Design the mount that ties a wheel gearmotor to the base plate of a small robot. Measure from the gearbox's front face, on the gearbox's own axis.

The gearbox is 37 mm across and 27 mm long. It has six M3 threads on a 31 mm circle, the first 30 degrees from the line to the shaft. The shaft lies 7 mm off the axis, level with it and towards the robot's middle, which is to the right as seen from the wheel, in a boss 12 mm across and 6 mm long. The base's top is 21 mm below the axis. It has countersunk M3 holes 26 mm to either side of the axis, 0.5 mm behind the face. A spinning hub begins 6.5 mm in front of the face, and its bolts' tips at 6 mm.

The wheel puts up to 1.37 N m on the mount, and up to 93 N upwards as far as 46 mm in front of the face, when someone leans on the robot. Four a year are needed.

With only 6 mm in front of the gearbox, the front wall can be 5 mm and no screw head may stand out. I sink the six heads 2 mm into pockets, which leaves 3 mm of wall under them.

Behind the wall, a 6 mm deep sleeve with 0.2 mm of play all round centres the gearbox. The six screws hold it square, as they draw its face against the wall; the sleeve alone would let it tilt by about 4 degrees. The boss passes through a 12.4 mm hole.

The foot is 62 mm wide and 9 mm high. Its screws are 52 mm apart, so 1.37 N m loads each with 26 N. The overhung wheel adds 93 N × 52 mm about the rear edge of a foot only 11 mm deep, some 440 N more a screw. That presses on the plastic under each nut with about 27 MPa, which PETG takes. Hexagonal pockets trap lock nuts with 4 mm of plastic below them, so the screws can be turned from under the base alone.

It is printed in PETG, front wall down, with support in the screw pockets.

CAD program (CadQuery, mm):

```python
"""Motor clamp B."""

from math import cos, radians
import cadquery as cq

SIDES = (-1, 1)
CLEAR = {2: 2.4, 2.5: 2.9, 3: 3.4, 4: 4.5, 5: 5.5}  # clearance holes by thread
LEAD_IN, PRINT_PLAY = 0.4, 0.2
WHEEL_R = 30
GEARBOX_D = 37
GEARBOX_PCD = 31
GEARBOX_X = 85
SHAFT_OFF = 7
BOSS_D = 12
CLAMP_R, CLAMP_WALL, CLAMP_SLEEVE, CLAMP_SINK, CLAMP_SINK_D = 22, 5, 6, 2, 6.4
CLAMP_FOOT, CLAMP_FOOT_H, CLAMP_BOLT = 31, 9, 26
CLAMP_BOLT_X = GEARBOX_X + (CLAMP_WALL - CLAMP_SLEEVE) / 2
NUT_TRAP, NUT_TRAP_H = 5.8, 5
PLATE_T = 3
BASE_Z = 6
BASE_TOP = BASE_Z + PLATE_T


def motor_clamp():
    """z along the shaft from the gearbox's face; y points away from the base."""
    floor = BASE_TOP - WHEEL_R
    foot = floor + CLAMP_FOOT_H
    body = (
        cq.Workplane("XY", origin=(0, 0, -CLAMP_SLEEVE))
        .moveTo(-CLAMP_FOOT, floor)
        .lineTo(CLAMP_FOOT, floor)
        .lineTo(CLAMP_FOOT, foot)
        .lineTo(CLAMP_R, foot)
        .lineTo(CLAMP_R, 0)
        .threePointArc((0, CLAMP_R), (-CLAMP_R, 0))
        .lineTo(-CLAMP_R, foot)
        .lineTo(-CLAMP_FOOT, foot)
        .close()
        .extrude(CLAMP_SLEEVE + CLAMP_WALL)
    )

    bore = GEARBOX_D / 2 + PRINT_PLAY
    gearbox = (
        cq.Workplane("XZ")
        .polyline([(0, 0), (bore, 0), (bore, LEAD_IN - CLAMP_SLEEVE), (bore + LEAD_IN, -CLAMP_SLEEVE), (0, -CLAMP_SLEEVE)])
        .close()
        .revolve(360, (0, 0), (0, 1))
    )
    boss = cq.Workplane("XY").center(SHAFT_OFF, 0).circle(BOSS_D / 2 + PRINT_PLAY).extrude(CLAMP_WALL)
    screws = cq.Workplane("XY").polarArray(GEARBOX_PCD / 2, 30, 360, 6).circle(CLEAR[3] / 2).extrude(CLAMP_WALL)
    body = body.cut(gearbox).cut(boss).cut(screws)

    # the screw heads' pockets; the upper three run out through the rim
    sink_z = CLAMP_WALL - CLAMP_SINK
    pockets = (
        cq.Workplane("XY", origin=(0, 0, sink_z))
        .polarArray(GEARBOX_PCD / 2 + CLAMP_R / 4, 30, 360, 6)
        .slot2D(CLAMP_R / 2 + CLAMP_SINK_D, CLAMP_SINK_D)
        .extrude(CLAMP_SINK)
        .intersect(cq.Workplane("XY", origin=(0, 0, sink_z)).circle(CLAMP_R + 1).extrude(CLAMP_SINK))
        .cut(
            cq.Workplane("XY", origin=(0, 2 * floor, sink_z))
            .box(2 * CLAMP_FOOT, 2 - floor, CLAMP_SINK, centered=(True, False, False))
        )
    )
    body = body.cut(pockets)

    # sketch plane on top of the feet, facing the base, with its x along the shaft
    foot_plane = cq.Plane(origin=(0, foot, 0), xDir=(0, 0, 1), normal=(0, -1, 0))
    bolts = [(CLAMP_BOLT_X - GEARBOX_X, k * CLAMP_BOLT) for k in SIDES]
    bolt_holes = cq.Workplane(foot_plane).pushPoints(bolts).circle(CLEAR[3] / 2).extrude(CLAMP_FOOT_H)
    nut_traps = cq.Workplane(foot_plane).pushPoints(bolts).polygon(6, NUT_TRAP / cos(radians(30))).extrude(NUT_TRAP_H)
    return body.cut(bolt_holes).cut(nut_traps)


result = motor_clamp()
```
